Close the outer end of a 400 W joint motor and carry its rear bearing, brake and driver board. Heights are from the housing's rim, outward positive; angles run clockwise from the top, seen from outside.

- Housing: 80 mm outside, 68 inside, four M3 threads on a 74 mm circle from 45°.
- Winding ends at −2.5. Rotor air gap 0.5 mm.
- Bearing 7 x 14 x 5 from −4.6 to +0.4, then a 0.6 mm wave spring, 11 mm inside. A rotating neck, 18.5 inside and 22 outside, surrounds it up to −0.5.
- Shaft end with encoder magnet reaches +2.5.
- Brake: M8x0.75 nose, 16 mm body, shoulder at +1.5, radius 19.8, 240°. Its pin takes 86 N sideways.
- Board underside at +4 on 2 mm spacers; M2 screws at (16.5, 9.5), (0, −19), (−13.5, 18.5).
- Cover: M2.5 screws at radius 28; 60°, 180°, 300°.

Dry, some dust. Twenty a year.

The 0.5 mm air gap decides the process: the shield is turned from 6061, with its 67.96 mm pilot and the 14 mm bearing seat cut in one chucking.

The disc runs from −1.5 to +2. That leaves 1 mm to the winding and puts the outer face where the 2 mm spacers need it. Its 3.5 mm take the M2 and M2.5 threads directly, so no nuts sit near the rotor. The brake's nose has its thread there too, under a 0.5 mm deep seat for the body.

The bearing lies deeper than the disc, inside the rotating neck. A hub 17.5 mm across reaches down to it with 0.5 mm of air all round, and a milled ring-shaped recess, 26.5 mm across, clears the neck's end by 0.5 mm. An 11 mm hole leaves a lip behind the wave spring and lets the magnet through to the encoder.

The model, in FreeCAD:

```python
"""End shield. Its bearing hub reaches down into the neck of the rotor's hub.

Z runs outward, and the housing's rim lies at Z = 58.
"""

import FreeCAD as App
import Part
from FreeCAD import Vector
from math import cos, radians, sin

CLEAR = {2: 2.4, 2.5: 2.9, 3: 3.4, 4: 4.5, 5: 5.5, 6: 6.6, 8: 9}
LEAD_IN = 0.4


def clock(r, angle):
    """A point at radius r, so many degrees from straight up toward +X."""
    return (r * sin(radians(angle)), r * cos(radians(angle)))


def ring(r, count, first=0):
    return [clock(r, first + 360 * k / count) for k in range(count)]


DRIVE_D = 80
DRIVE_PCD = 74
SHIELD_SCREWS = ring(DRIVE_PCD / 2, 4, 45)
MOTOR_END = 58
STATOR_D = 68
STATOR_Z = 38.5
STATOR_STACK = 12
STATOR_TOP = STATOR_Z + STATOR_STACK
END_TURNS = (4.5, 5)
SHIELD_UNDER, SHIELD_TOP = STATOR_TOP + END_TURNS[1] + 1, 60
SHIELD_HUB_D, SHIELD_RECESS_D, SHIELD_RECESS_Z = 17.5, 26.5, 58
REAR_D = 14
SMALL_W = 5
REAR_BEARING_Z = 53.4
SPRING_GAP = 0.6
BRAKE_ANGLE = 240
BRAKE_D = 16
BRAKE_THREAD = 8
BRAKE_SEAT = SHIELD_TOP - 0.5
BRAKE_AT = clock(19.8, BRAKE_ANGLE)
CAP_SCREWS = ring(28, 3, 60)
DRIVER_SCREWS = [(16.5, 9.5), (0, -19), (-13.5, 18.5)]


def bore(points, d, z0, z1):
    """Cutters for round holes along Z from z0 to z1."""
    return [Part.makeCylinder(d / 2, z1 - z0, Vector(x, y, z0)) for x, y in points]


def profile(points):
    """A half section from (diameter, z) corners, to be revolved about Z."""
    corners = [Vector(d / 2, 0, z) for d, z in points]
    return Part.Face(Part.makePolygon(corners + corners[:1]))


SHIELD_PILOT = [(SHIELD_HUB_D, REAR_BEARING_Z), (SHIELD_HUB_D, SHIELD_RECESS_Z), (SHIELD_RECESS_D, SHIELD_RECESS_Z), (SHIELD_RECESS_D, SHIELD_UNDER),
                (STATOR_D - 0.04 - 2 * LEAD_IN, SHIELD_UNDER), (STATOR_D - 0.04, SHIELD_UNDER + LEAD_IN),
                (STATOR_D - 0.04, MOTOR_END), (DRIVE_D, MOTOR_END)]
SHIELD_BACK = [(DRIVE_D, SHIELD_TOP - 0.5), (DRIVE_D - 1, SHIELD_TOP)]
SHIELD_LIP = REAR_BEARING_Z + SMALL_W + SPRING_GAP
SHIELD_INSIDE = [(11, SHIELD_TOP), (11, SHIELD_LIP), (REAR_D, SHIELD_LIP), (REAR_D, REAR_BEARING_Z + LEAD_IN), (REAR_D + 2 * LEAD_IN, REAR_BEARING_Z)]
BRAKE_ROOM_D = BRAKE_D + 0.5

shield = profile(SHIELD_PILOT + SHIELD_BACK + SHIELD_INSIDE).revolve(Vector(0, 0, 0), Vector(0, 0, 1), 360)
for points, d in ((SHIELD_SCREWS, CLEAR[3]), (CAP_SCREWS, 2.5), (DRIVER_SCREWS, 2), ([BRAKE_AT], BRAKE_THREAD)):
    shield = shield.cut(bore(points, d, SHIELD_UNDER, SHIELD_TOP))
shield = shield.cut(bore([BRAKE_AT], BRAKE_ROOM_D, BRAKE_SEAT, SHIELD_TOP))

result = shield.removeSplitter()
Part.show(result)
```
